Tap water cools the core of a laboratory electrophoresis cell. It enters and leaves through two of these nipples in the core's acrylic end wall, 2,000 nipples a year in all.

- The wall is 6 mm thick, with a 7.1 mm hole for each nipple. Nothing may stand out on its inner side.
- A plastic cover is slid over the fitted nipples from outside. Its holes are 8.5 mm, and its front face ends up 13 mm from the wall's outer face.
- The user pushes on soft hose of 7 mm bore, in front of the cover, and pulls it off again. Either takes up to 50 N along the axis.
- Water is at up to 0.3 bar and 20 °C, and carries away up to 60 W.
- The joint with the wall must stay watertight, in contact with buffer of pH 8 to 9 and mild detergent.

The cover goes on last, so everything outside the wall has to pass an 8.5 mm hole. At 8 mm diameter the nipple clears it by 0.25 mm all round.

It is turned from acrylic, the wall's own material, so that solvent cement joins the two. A spigot 7 mm in diameter and 6 mm long fills the wall's hole and ends flush inside. The 8 mm shoulder behind it takes the push of the hose. A 50 N pull loads the cement by 50 / (π × 7 × 6) = 0.4 MPa.

The nipple stands 28 mm out from the wall, 15 mm of it in front of the cover. Its tip is 6.6 mm, which enters the 7 mm hose freely, and widens over 5 mm to an 8 mm barb. Behind the barb an 8 mm long neck, again 6.6 mm, lets the hose close in.

The bore is 4 mm, which leaves 1.3 mm of wall at the neck. For a 2 K rise the water needs 60 / (4,186 × 2) = 0.007 kg/s, or about 0.6 m/s through the bore.

The model, in build123d:

```python
"""Hose nipple. z runs outward from the wall's inner face; the outer face is at z = THICK."""

from build123d import *

THICK = 6
NIPPLE_D, NIPPLE_BORE, NIPPLE_L, SPIGOT_D, NECK_D, NECK_L, NIPPLE_TIP = 8, 4, 34, 7, 6.6, 8, 5  # for hose of 7 mm bore


def turned(profile):
    """A solid about z, from its outline as (radius, z)."""
    with BuildPart() as part:
        with BuildSketch(Plane.XZ):
            Polygon((0, profile[0][1]), *profile, (0, profile[-1][1]), align=None)
        revolve(axis=Axis.Z)
    return part.part


crest = NIPPLE_L - NIPPLE_TIP
with BuildPart() as nipple:
    add(turned([(SPIGOT_D / 2, 0), (SPIGOT_D / 2, THICK), (NIPPLE_D / 2, THICK), (NIPPLE_D / 2, crest - NECK_L), (NECK_D / 2, crest - NECK_L),
                (NECK_D / 2, crest), (NIPPLE_D / 2, crest), (NECK_D / 2, NIPPLE_L)]))
    Hole(NIPPLE_BORE / 2)

result = nipple.part
```
